We need 500 a year of the straight link between a robot's elbow and wrist, which bears up to 433 N m of bending and 180 N m of twist in hard stops. A collar is screwed to each end; the two faces that the link touches are 411 mm apart, and each lies in a recess Ø85 by 3 mm whose rim is Ø88 outside. Each collar has eight holes for M5 screws on a 75 mm circle, the first 22.5° from a Ø4 dowel hole on the same circle, in line at both ends, and the screws reach 13 mm past the face; two cables with plugs up to 10 mm wide are threaded through, and the outside is exposed to knocks and splash.

The section is the same all along, so I extrude it in 6063-T6 and only turn and drill the ends. That puts the screw threads into the profile itself: eight round ribs of 5 mm radius stand inside the 4.5 mm wall, and a smaller ninth one holds the dowels. No end plates or welds are needed.

The outside is Ø88, flush with the collars. Each end is turned to Ø84.96 over 3.1 mm to centre in its recess, and there the wall is thinnest. Without counting the ribs, 433 N m gives about 28 MPa at that place, low for this alloy. The most loaded screw pulls 4 × 433 / (8 × 0.075) = 2.9 kN, so the M5 threads are cut 15 mm deep for the 13 mm of screw. The ribs leave a Ø65 passage for cables and plugs. Anodising protects the bare outside. The metal faces alone wouldn't seal the ends: a 0.1 mm gap stays between each shoulder and the collar's rim, and splash could creep in from there to the cables. Each turned end is therefore coated all round with flange sealant before its collar goes on, and the collar's rim pushes the sealant up to the shoulder, where it fills the gap. The end face itself stays dry, so that the screws clamp metal on metal.

The part in CadQuery (millimetres):

```python
"""Forearm tube."""

import cadquery as cq

FOREARM = 610  # J3 to J4
FIT = 0.04
LEAD_IN = 0.5
PILOT = 3  # length of a centring recess
RING_PLAY = 0.5
DIAMOND_D, DIAMOND_DEPTH = 4, 6  # where a close pilot centres the piece, the pin's head is relieved along the radius
BEND_PORT_LENGTH = 15
SMALL_PORT_LENGTH = 14
SMALL_PORT_SEAT = 64
ELBOW_Z = 81
COLLAR_RIM, COLLAR_LIP, RIB_R, PIN_RIB_R = 3, 1.5, 5, 3.5
TUBE_M, TUBE_SCREW_IN = 5, 13  # the screws reach so far into ribs inside the tube
FLARES = 30, 15, 10, 14


def collar_length(port_length, flare):
    return port_length + RING_PLAY + COLLAR_RIM + flare


r, wall, ribs, screw_r = 44, 4.5, 8, 37.5
length = (
    FOREARM - ELBOW_Z - SMALL_PORT_SEAT
    - collar_length(BEND_PORT_LENGTH, FLARES[2])
    - collar_length(SMALL_PORT_LENGTH, FLARES[3])
    + 2 * PILOT
)
PITCH = 0.8
beside_pin = 180 / ribs  # an even ring that leaves the place at 0 degrees to a dowel

pilot, step = r - COLLAR_LIP - FIT / 2, PILOT + 0.1  # flange sealant fills the 0.1 between shoulder and collar
body = (
    cq.Workplane("XY")
    .circle(pilot)
    .extrude(length)
    .faces("<Z or >Z")
    .edges()
    .chamfer(LEAD_IN)
    .union(cq.Workplane("XY", origin=(0, 0, step)).circle(r).extrude(length - 2 * step))
)

# The hollow to be cut out of the tube; it leaves round ribs for the screws, and a smaller one for the dowel at each end.
screw_ribs = cq.Workplane("XY").polarArray(screw_r, beside_pin, 360, ribs).circle(RIB_R).extrude(length)
pin_rib = cq.Workplane("XY").center(screw_r, 0).circle(PIN_RIB_R).extrude(length)
hollow = (
    cq.Workplane("XY")
    .circle(r - wall)
    .extrude(length)
    .cut(screw_ribs)
    .cut(pin_rib)
    .edges("|Z")
    .fillet(2)
)

# A blind thread has three pitches of drilled hole under it.
tap_depth = TUBE_SCREW_IN + 2
holes = (
    cq.Workplane("XY")
    .polarArray(screw_r, beside_pin, 360, ribs)
    .circle(TUBE_M / 2)
    .extrude(tap_depth)
    .union(
        cq.Workplane("XY")
        .polarArray(screw_r, beside_pin, 360, ribs)
        .circle((TUBE_M - PITCH) / 2)
        .extrude(tap_depth + 3 * PITCH)
    )
    .union(cq.Workplane("XY").center(screw_r, 0).circle(DIAMOND_D / 2).extrude(DIAMOND_DEPTH))
)

tube = body.cut(hollow).cut(holes).cut(holes.mirror("XY", (0, 0, length / 2)))

result = tube
```
